The plastic cover over a truck's drive bay needs holding near its top, well away from any frame. Two of these parts bridge the distance.

1. It stands square on a steel upright and meets the inner face of the cover 232 mm away.
2. The cover is 4 mm thick there and is held by an M5 x 12 screw from outside, in a round recess whose floor is flat over 10 mm.
3. Someone leaning on the cover may push its outer end sideways with 200 N; it must spring back.
4. An aluminium plate with electronics, 8 mm thick, lies flat on the same upright and has its edge 13 mm from the part's axis.
5. The cover comes off at every service, so the thread must last.
6. Dry indoor use; 400 a year.

A plain round bar is enough: S355 bright bar, 16 mm in diameter and 232 mm long, faced at both ends and welded to the upright by one of them.

The sideways push decides the diameter. 200 N x 232 mm = 46 N m, which on a 16 mm bar is 115 MPa and moves the end about 1.2 mm. A 12 mm bar would see 270 MPa. At 16 mm the bar still clears the electronics plate by 5 mm. The weld round its foot takes up part of that, so its legs are kept to 3 mm: that leaves 2 mm, and the push puts about 110 MPa on the weld's 2.1 mm throat, which it bears. The bar's outer end face backs the whole flat floor of the recess, so the screw clamps the plastic flat instead of bending it.

That end is tapped M5, 12 mm deep. The screw uses 8 mm of that after passing the cover, in steel, so repeated removal does no harm. The bar is sawn, then faced and tapped on a lathe.

The model, in CadQuery:

```python
"""Cover stay."""

import cadquery as cq

ROD_THREAD = 22
ROD_PITCH = 1.5
BULKHEAD_X = 330
BULKHEAD_T = 10
FACE_X = BULKHEAD_X + BULKHEAD_T
HOOD_WALL = 4
DIMPLE_AT = (576, 228, 729)
STAY_D, STAY_LENGTH = 16, DIMPLE_AT[0] - HOOD_WALL - FACE_X  # diameter, and length from the upright's face to the cover's inner face
PITCH = {3: 0.5, 4: 0.7, 5: 0.8, 6: 1, 8: 1.25, 10: 1.5, 12: 1.75, ROD_THREAD: ROD_PITCH}


def tapped(body, d, depth):
    """Blind threads, drilled three pitches deeper."""
    return (
        body
        .faces(">Z").workplane(origin=(0, 0, 0)).hole(d, depth)
        .faces(">Z").workplane(origin=(0, 0, 0)).hole(round(d - PITCH[d], 1), depth + 3 * PITCH[d])
    )


def make_cover_stay():
    stay = cq.Workplane("XY").circle(STAY_D / 2).extrude(STAY_LENGTH)
    return tapped(stay, 5, 12)


result = make_cover_stay()
```
